Rear half of a robot's forearm, 300 a year, for cleanrooms. Datum: elbow axis; x forwards, y left along that axis, z up. The wrist shafts run along x at z = -55 mm.

- Elbow reducer: seat at y = -100, spigot 284 going 55 inwards, 24 M10 on 304. A stop segment beside it spans radius 166 to 202, from 2° below the x axis to 38° above it, on two M16 and a 20 mm dowel. A 6 mm hole takes the zeroing pin from the link arm, at radius 228 and 50° below the x axis.
- Elbow motor: face at y = 116, spigot 180, four M12 on 215.
- Three wrist motors, 145 square, at x = -200, stacked 156 apart, the middle one on the shafts. It has spigot 110; the outer two stand on bearing bells, with 8 mm flanges on the rear face and bodies 96 across that pass through it, and slide 1.5 either way, by an M6 draw screw each, to set belts at x = -110 and -66, which must be reachable. Each motor has four screws on 165: M10 for the middle one, M8 for the outer two.
- Shaft bearing 72 x 12 at x = -50.
- Front extension: x = 570, spigot 150, twelve M10 on 192.
- Valve box on top: x = 360 and 520, y = ±40, z = 83.

Loads: 2,700 N m bending at the front, doubled in a hard stop; 12,000 N m at the elbow.

Seats on five sides round one hollow room call for a cored casting. A356 keeps the weight on the elbow down.

The shape follows the motors. Three of them, 156 mm apart, need 457 mm of height, so the rear face is 490 mm high and 160 mm wide. From there the body tapers to a round nose of 228 mm for the extension.

Walls are 20 mm, and 18 mm at the rear face; a pocket for the lower motor's bell and pulley thins the bottom to about 14 mm at one spot. Near the nose the section is about 222 mm across, and 2,700 N m gives only 5 MPa; the walls serve stiffness rather than strength.

A boss 332 mm across leaves 24 mm of metal round the reducer's spigot, for its ring of M10 threads. It grows outwards in one sector to carry the stop. Inside, an 18 mm web holds the shaft bearing, close in front of the belts.

A window of 44 x 320 mm in the left wall gives access to the belts and helps to support the core. The elbow motor's pad leaves no room for it beside the belts, so it lies behind them, from x = -170 to -126. The rear belt begins 6 mm in front of its edge and the front one 50 mm, and both are reached at a slant.

The model, in FreeCAD:

```python
"""Arm housing."""

import math

import FreeCAD as App
import Part
from FreeCAD import Vector

DROP = 55                            # axis 4 lies below axis 3
ZEROING = dict(A3=90)                # here a gauge pin drops through each zero cartridge into the next link
STOCK = 3                            # left on castings for machining
PLAY = 0.1                           # on the diameter of a spigot
BEARING_PRESS = 0.02                 # on the diameter of a bearing's seat
SEAT_LEAD = 1
PITCH = {5: 0.8, 8: 1.25, 10: 1.5, 12: 1.75, 16: 2}
CLEAR = {6: 6.6}
GAUGE_PIN = 6                        # the service pin that zeroes the axes
DOWEL_L = {10: 24, 20: 60}           # ISO 2338
SLOT_RUN = 4                         # a dowel's slot is this much longer than wide

# A cycloidal reducer.
R3_PILOT, R3_LENGTH = 284, 120
R3_BACK = 65                         # the flange's rear face, behind the output face
R3_CASE_PCD, R3_CASE_N, R3_CASE_M = 304, 24, 10
R3_DOWEL = 10

SPIGOT = 4                           # depth of a carrier or motor spigot in its seat
BIG_SQUARE, BIG_SPIGOT, BIG_PCD, BIG_M = 190, 180, 215, 12
SMALL_SPIGOT, SMALL_PCD, SMALL_M = 110, 165, 10
BEARINGS = {"6910": (50, 72, 12)}
PULLEY_W = 24
TAKE_UP = 1.5                        # a draw screw slides the A4 or A5 motor this far either way to set its belt
BELL_FLANGE = 8
BELL_D = 96
BELL_NOSE = 86
BELL_STEP = 30
STOP_M = 16
STOP_DOWEL = 20
A3_GAUGE = (228, 220)
A3_Y = -165                          # output face of the A3 reducer
A3_STOP_INNER, A3_STOP_OUTER = 166, 202
A3_STOP_START, A3_STOP_END = -2, 38
A3_LEDGE = (-14, 50)
ARM_REAR, ARM_FRONT, ARM_WALL, ARM_END_WALL = -200, 570, 20, 18
ARM_ROWS = [  # x, right y, left y, bottom z, top z, corner radius
    (ARM_REAR - STOCK, -80, 80, -300, 190, 20),
    (-90, -80, 80, -283, 168, 24),
    (30, -86, 86, -250, 136, 36),
    (160, -98, 98, -218, 104, 62),
    (300, -107, 107, -192, 78, 88),
    (440, -111, 111, -174, 63, 103),
    (ARM_FRONT - 20, -110, 110, -166, 56, 106)]
ARM_NOSE_D, A3_BOSS_R, A3_MOTOR_Y = 228, 166, 116
A3_SEAT_Y = A3_Y + R3_BACK
A3_BOSS_L, A3_BOSS_BLEND = 48, 96    # behind the seat; the blend covers the end of the reducer's bore
MOTOR_PITCH = 156
BELT_COVER, BELT_COVER_AT = (84, 380), (-148, 84, -55)
A4_BELT_X = -66
REAR_BEARING_X = -50
DRAW_Z, DRAW_R = 17, 90              # a draw screw's head, from its motor's face and axis
EXT_SPIGOT = 150
EXT_PCD = 192
VALVE_BOX_AT = (510, 0, 83)
VALVE_BOX_FEET = [(x, y) for x in (360, 520) for y in (-40, 40)]
X = Vector(1, 0, 0)
Y = Vector(0, 1, 0)
Z = Vector(0, 0, 1)


def face(at, way):
    """A place on a face: z points out of it along way."""
    x_dir = Y if abs(way.x) > 0.9 else X
    return App.Placement(Vector(*at), App.Rotation(x_dir, way.cross(x_dir), way, "ZXY"))


def pos(x, y, z=0):
    return App.Placement(Vector(x, y, z), App.Rotation())


def up(z):
    return pos(0, 0, z)


def turn(angle):
    return App.Placement(Vector(0, 0, 0), App.Rotation(Z, angle))


def every(count, start=0):
    return [start + 360 * k / count for k in range(count)]


def ring(place, pcd, angles):
    return [place * turn(a) * pos(pcd / 2, 0) for a in angles]


def polar(r, angle):
    return r * math.cos(math.radians(angle)), r * math.sin(math.radians(angle))


FLIP = App.Placement(Vector(0, 0, 0), App.Rotation(X, 180))


def outline(corners):
    """A flat wire from (u, v) corners; a third number rounds that corner."""
    points = [Vector(c[0], c[1], 0) for c in corners]
    bends = []
    for i, corner in enumerate(corners):
        p = points[i]
        if len(corner) == 2:
            bends.append([p])
            continue
        r = corner[2]
        a = (points[i - 1] - p).normalize()
        b = (points[(i + 1) % len(points)] - p).normalize()
        half = a.getAngle(b) / 2
        back = r / math.tan(half)
        middle = (a + b).normalize() * (r / math.sin(half) - r)
        bends.append([p + a * back, p + middle, p + b * back])
    edges = []
    for i, bend in enumerate(bends):
        edges.append(Part.makeLine(bends[i - 1][-1], bend[0]))
        if len(bend) == 3:
            edges.append(Part.Arc(*bend).toShape())
    return Part.Wire(edges)


def turned(profile):
    """A body of revolution about z from (radius, z) corners; a third number rounds that corner."""
    flat = Part.Face(outline(profile)).rotated(Vector(0, 0, 0), X, 90)
    return flat.revolve(Vector(0, 0, 0), Z, 360)


def moved(shape, at):
    return shape.transformed(at.toMatrix())


def rounded(wide, high, r):
    u, v = wide / 2, high / 2
    return outline([(-u, -v, r), (u, -v, r), (u, v, r), (-u, v, r)])


def prism(wire, at, z0, z1):
    """A flat shape raised from z0 to z1 at a place."""
    flat = Part.Face(wire).translated(Vector(0, 0, z0))
    return moved(flat.extrude(Vector(0, 0, z1 - z0)), at)


def post(at, d, z0, z1):
    """A cylinder from z0 to z1 at a place."""
    return moved(Part.makeCylinder(d / 2, z1 - z0, Vector(0, 0, z0)), at)


def block(xs, ys, zs):
    return Part.makeBox(xs[1] - xs[0], ys[1] - ys[0], zs[1] - zs[0], Vector(xs[0], ys[0], zs[0]))


def seat(at, d, high):
    """A round face milled at a place, with all that stands over it up to high."""
    return [post(at, d, 0, high)]


def pilot(at, d, high):
    """A seat that a spigot or bearing enters."""
    lead = Part.makeCone(d / 2 - SEAT_LEAD, d / 2 + 2 * SEAT_LEAD, 3 * SEAT_LEAD, Vector(0, 0, high - 2 * SEAT_LEAD))
    return [post(at, d, 0, high), moved(lead, at)]


def drilled(places, wall, d, depth):
    """Like holes, each entering at its place; a drill leaves its point."""
    tool = turned([(0, 0), *wall, (d / 2, -depth), (0, -depth - 0.3 * d)])
    return [moved(tool, place) for place in places]


def tapped(places, m, depth):
    d = round(m - PITCH[m] + 0.01, 1)
    return drilled(places, [(m / 2, 0), (m / 2, -depth), (d / 2, -depth)], d, depth + 3 * PITCH[m])


def reamed(places, d, depth):
    drill = round(d) - 0.5 if d > 13 else round(d - 0.2, 1)
    return drilled(places, [(d / 2, 0), (d / 2, -depth - 0.5)], drill, depth + 0.5)


def clearance(places, m, depth):
    return drilled(places, [(CLEAR[m] / 2, 0)], CLEAR[m], depth)


def dowel_slot(at, d):
    """Radial: the pilot centres the reducer, and a dowel far from it only clocks it."""
    u, r = SLOT_RUN / 2, (d + PLAY) / 2
    a, b, c, e = Vector(-u, -r, 0), Vector(u, -r, 0), Vector(u, r, 0), Vector(-u, r, 0)
    wire = Part.Wire([
        Part.makeLine(a, b),
        Part.Arc(b, Vector(u + r, 0, 0), c).toShape(),
        Part.makeLine(c, e),
        Part.Arc(e, Vector(-u - r, 0, 0), a).toShape()])
    return prism(wire, at, -(DOWEL_L[d] / 2 + 1), 0)


def section(x, y0, y1, z0, z1, r):
    """A rounded section across x."""
    wire = outline([(y0, z0, r), (y1, z0, r), (y1, z1, r), (y0, z1, r)])
    return moved(wire, face((x, 0, 0), X))


def lofted(rows, wall=0):
    """The skin through rows, or with a wall the room inside it."""
    wires = [section(x, y0 + wall, y1 - wall, z0 + wall, z1 - wall, max(r - wall, 8))
             for x, y0, y1, z0, z1, r in rows]
    return Part.makeLoft(wires, True, False, False, 8)


AT_M3 = face((0, A3_MOTOR_Y, 0), -Y)
AT_M5, AT_M6, AT_M4 = (face((ARM_REAR - abs(k) * BELL_FLANGE, 0, k * MOTOR_PITCH - DROP), X) for k in (1, 0, -1))
AT_BELLS = [AT_M4 * turn(180), AT_M5]                   # y points away from the belt
AT_EXT = face((ARM_FRONT, 0, -DROP), X)


def motor_ring(at, pcd):
    return ring(at * FLIP, pcd, every(4, 45))


A3_SEAT = face((0, A3_SEAT_Y, 0), -Y)
A3_STOP_PCD = A3_STOP_INNER + A3_STOP_OUTER
A3_STOP_INSET = math.degrees(36 / (A3_STOP_PCD / 2))    # keeps the screws clear of those of the buffers
A3_STOP_SCREWS = ring(A3_SEAT, A3_STOP_PCD, [A3_STOP_START + A3_STOP_INSET, A3_STOP_END - A3_STOP_INSET])
# They take the blow; the screws only hold the stop down.
A3_STOP_DOWELS = ring(A3_SEAT, A3_STOP_PCD, [(A3_STOP_START + A3_STOP_END) / 2])
MOTOR_FACES = [AT_M4 * up(BELL_FLANGE), AT_M6, AT_M5 * up(BELL_FLANGE)]
DRAW_SCREWS = [p * face((0, DRAW_R, DRAW_Z), Y) for p in AT_BELLS]
AT_BELT_COVER = face(BELT_COVER_AT, Y)
BELT_COVER_SCREWS = [AT_BELT_COVER * pos(x, z) for x in (-31, 31) for z in (-175, 0, 175)]
VALVE_BOX_SCREWS = [pos(x, y, VALVE_BOX_AT[2]) for x, y in VALVE_BOX_FEET]
AT_REAR_BEARING = face((REAR_BEARING_X, 0, -DROP), X)
A3_ZERO = A3_SEAT * pos(*polar(A3_GAUGE[0], A3_GAUGE[1] + ZEROING["A3"]), STOCK)
EXT_SCREWS = ring(AT_EXT, EXT_PCD, every(12, 15))
ARM_SEATS = [
    # A3 case
    *seat(A3_SEAT, 2 * A3_STOP_OUTER + 10, STOCK),
    *pilot(A3_SEAT * up(R3_BACK - R3_LENGTH - 1), R3_PILOT + PLAY, R3_LENGTH - R3_BACK + 1),
    # A3 motor
    *seat(AT_M3 * FLIP, 280, STOCK),
    *pilot(AT_M3 * up(SPIGOT + 1) * FLIP, BIG_SPIGOT + PLAY, SPIGOT + 1),
    # wrist motors
    *[tool for p in MOTOR_FACES for tool in seat(p * FLIP, 250, STOCK)],
    *pilot(AT_M6 * up(ARM_END_WALL + 2) * FLIP, SMALL_SPIGOT + PLAY, ARM_END_WALL + 2),
    # rear bearing
    *pilot(AT_REAR_BEARING * up(BEARINGS["6910"][2] + 1) * FLIP, BEARINGS["6910"][1] - BEARING_PRESS, BEARINGS["6910"][2] + 1),
    # front
    *seat(AT_EXT, ARM_NOSE_D + 10, STOCK),
    *pilot(AT_EXT * up(-32), EXT_SPIGOT + PLAY, 32)]
ARM_SLOT = dowel_slot(ring(A3_SEAT, R3_CASE_PCD, [90])[0], R3_DOWEL)
ARM_HOLES = [
    *tapped(ring(A3_SEAT, R3_CASE_PCD, every(R3_CASE_N, 180 / R3_CASE_N)), R3_CASE_M, 23),
    *tapped(A3_STOP_SCREWS, STOP_M, 34),
    *reamed(A3_STOP_DOWELS, STOP_DOWEL - BEARING_PRESS, DOWEL_L[STOP_DOWEL] / 2 + 1),
    *tapped(motor_ring(AT_M3, BIG_PCD), BIG_M, 30),
    *tapped(motor_ring(AT_M6, SMALL_PCD), SMALL_M, 22),
    *tapped([p for at in AT_BELLS for p in motor_ring(at * up(BELL_FLANGE), SMALL_PCD)], 8, 21),
    *clearance(DRAW_SCREWS, 6, DRAW_R - BELL_D / 2),
    *tapped(EXT_SCREWS, 10, 23),
    *tapped(BELT_COVER_SCREWS, 5, 12),
    *tapped(VALVE_BOX_SCREWS, 8, 16),
    *reamed([A3_ZERO], GAUGE_PIN, 8)]


def arm_casting():
    ledge = Part.makeCylinder(A3_STOP_OUTER + 2, 48 + STOCK, Vector(0, 0, -48), Z, A3_LEDGE[1] - A3_LEDGE[0])
    ledge = ledge.cut(Part.makeCylinder(A3_BOSS_R - 20, 68 + STOCK, Vector(0, 0, -58)))
    ledge = moved(ledge, A3_SEAT * turn(A3_LEDGE[0]))

    room = lofted(ARM_ROWS, ARM_WALL)
    for solid in [
            block((ARM_REAR - 20, ARM_REAR + ARM_END_WALL), (-150, 150), (-350, 250)),
            block((ARM_FRONT - 30, ARM_FRONT), (-150, 150), (-350, 250)),
            post(A3_SEAT, 2 * A3_BOSS_R - 2, -38, 0),
            ledge,
            block((REAR_BEARING_X, REAR_BEARING_X + 18), (-42.5, 100), (-DROP - 52, -DROP + 52))]:       # web for the rear bearing
        room = room.cut(solid)
    room = room.fuse(post(AT_M4, BELL_NOSE + 2 * (TAKE_UP + STOCK), BELL_STEP, A4_BELT_X - ARM_REAR + PULLEY_W))

    boss = turned([(0, STOCK), (A3_BOSS_R, STOCK), (A3_BOSS_R, -A3_BOSS_L, 5), (A3_BOSS_R - 40, -A3_BOSS_BLEND), (0, -A3_BOSS_BLEND)])
    badge = turned([(0, -12), (50, -12), (46, 5, 2), (38, 5, 2), (36, 1), (0, 1)])
    casting = lofted(ARM_ROWS)
    for solid in [
            post(AT_EXT, ARM_NOSE_D, -40, STOCK),
            moved(boss, A3_SEAT),
            ledge,
            prism(rounded(BIG_SQUARE + 4, BIG_SQUARE + 4, 20), AT_M3, -STOCK, 46),
            prism(rounded(*BELT_COVER, 10), AT_BELT_COVER, -12, 0),
            moved(badge, face((400, 108, -DROP), Y)),
            *[post(p, 26, -47, 0) for p in VALVE_BOX_SCREWS],
            post(A3_ZERO, 28, -22, 0),
            *[post(p, 16, -12, 0) for p in DRAW_SCREWS]]:
        casting = casting.fuse(solid)

    for hollow in [
            room,
            post(A3_SEAT, R3_PILOT - 2 * STOCK, R3_BACK - R3_LENGTH - 1, 10),
            post(AT_M3, 80, -10, 40),
            post(AT_M3, 168, 24, 60),
            *[post(p, SMALL_SPIGOT - 2 * STOCK, -10, ARM_END_WALL + 2) for p in MOTOR_FACES],
            post(AT_REAR_BEARING, 64, -5, 25),
            post(AT_EXT, EXT_SPIGOT - 2 * STOCK, -45, 10),
            prism(rounded(44, BELT_COVER[1] - 60, 16), AT_BELT_COVER, -30, 5)]:
        casting = casting.cut(hollow)
    return casting


part = arm_casting()
for tool in ARM_SEATS:
    part = part.cut(tool)
part = part.cut(ARM_SLOT)
part = part.cut(ARM_HOLES)

result = part.removeSplitter()
Part.show(result)
```
